The rod of an air cylinder joins its piston to a lifted load. Take the face where it bears on the piston as zero, with outward positive.

- Piston: a 14 mm pilot hole runs to -3.1 mm, then an M12x1.25 thread. Nothing may pass -20.5 mm.
- It slides 30.3 mm through a plain bush of 24 mm bore and a nitrile lip seal, which is fitted over the outer end.
- With the rod in, the cylinder's front face is at 52.5 mm, and a 12 mm frame plate lies on it.
- Beyond the plate come a spanner grip and the customer's M20x1.5 thread, 30 mm long. The tip may reach 128 mm.
- Force: 1,963 N push and 1,511 N pull. The load has its own guides.
- Air is filtered; halls run from -5 to 50 °C.
- Yearly need: 3,000.

C45 steel carries these loads easily; the surface matters more. The shank is turned, ground to 23.93 mm, hard chromed and polished to Ra 0.2 for the lip seal.

The plate ends at 64.5 mm. Full-depth spanner flats, 21 mm across, begin at 66.5 mm, and the thread runs from 79 mm to the tip at 109 mm. The flats run out on 30° ramps, and a taper leads from thread to shank. Both lift the seal's lip as it slides on, where a square step would catch it.

At the inner end, a 13.96 mm pilot centres the piston and the M12 stud holds it. The stud ends at -20 mm. A rounded relief between pilot and thread gives the threading tool room. It is the weakest section, at 10.2 mm: 1,511 / 82 = 18 MPa under full pull.

CAD program (CadQuery, mm):

```python
"""Rod."""

import math
import cadquery as cq

STROKE = 30
LENGTH = 84
EDGE = 0.3  # broken edges and small lead-ins
MIDDLE = 38.5
PISTON_L = 25
PISTON_Z = MIDDLE - (STROKE + PISTON_L) / 2  # retracted
PISTON_FLOOR = 20.5
PILOT_D, PILOT_L, PILOT_PLAY = 14, 2.5, 0.04
STUD_D = 12
STUD_L = 20
STUD_CHAMFER = 1
STUD_RELIEF_D, STUD_RELIEF_W, STUD_RELIEF_R = 10.2, 2.5, 0.75
ROD_D, ROD_PLAY = 24, 0.07  # as ground: f7 in the bush once it is chromed
ROD_Z = PISTON_Z + PISTON_FLOOR
ROD_OUT = 56.5  # tip to body, retracted
ROD_L = LENGTH + ROD_OUT - ROD_Z
END_D = 20
END_L = 33
END_CHAMFER, TAPER_L = 1.2, 4.5
FLATS, FLATS_FROM_TIP = 21, 42.5  # ISO 272 spanner size
FLATS_RAMP = 30  # degrees: the flats run out on a slope, which lifts the rod seal's lip at assembly
CENTRE_DEPTH = 2.5  # 60 degree centre hole in the stud


def half_section(*points):
    """The half section of a round piece, through (diameter, z) points."""
    return cq.Workplane("XZ").polyline([(d / 2, z) for d, z in points]).close()


shank, pilot = ROD_D - ROD_PLAY, PILOT_D - PILOT_PLAY
rod = half_section(
    (0, CENTRE_DEPTH - STUD_L), (2 * CENTRE_DEPTH * math.tan(math.radians(30)), -STUD_L),
    (STUD_D - 2 * STUD_CHAMFER, -STUD_L), (STUD_D, STUD_CHAMFER - STUD_L),
    (STUD_D, -PILOT_L - STUD_RELIEF_W), (STUD_RELIEF_D, -PILOT_L - STUD_RELIEF_W), (STUD_RELIEF_D, -PILOT_L),
    (pilot - 2 * EDGE, -PILOT_L), (pilot, EDGE - PILOT_L), (pilot, 0), (shank - 2 * EDGE, 0), (shank, EDGE),
    (shank, ROD_L - END_L - TAPER_L), (END_D, ROD_L - END_L), (END_D, ROD_L - END_CHAMFER),
    (END_D - 2 * END_CHAMFER, ROD_L), (0, ROD_L),
).revolve(360, (0, 0, 0), (0, 1, 0))
rod = (
    rod.edges("%CIRCLE")
    .filter(lambda e: abs(2 * e.radius() - STUD_RELIEF_D) < 0.01)
    .fillet(STUD_RELIEF_R)
)

foot = ROD_L - FLATS_FROM_TIP
run_out = foot - (ROD_D - FLATS) / 2 / math.tan(math.radians(FLATS_RAMP))
for side in (1, -1):  # spanner flats
    rod = rod.cut(
        half_section((side * FLATS, ROD_L), (side * FLATS, foot), (side * ROD_D, run_out), (side * ROD_D, ROD_L))
        .extrude(ROD_D / 2, both=True)
    )

result = rod
```
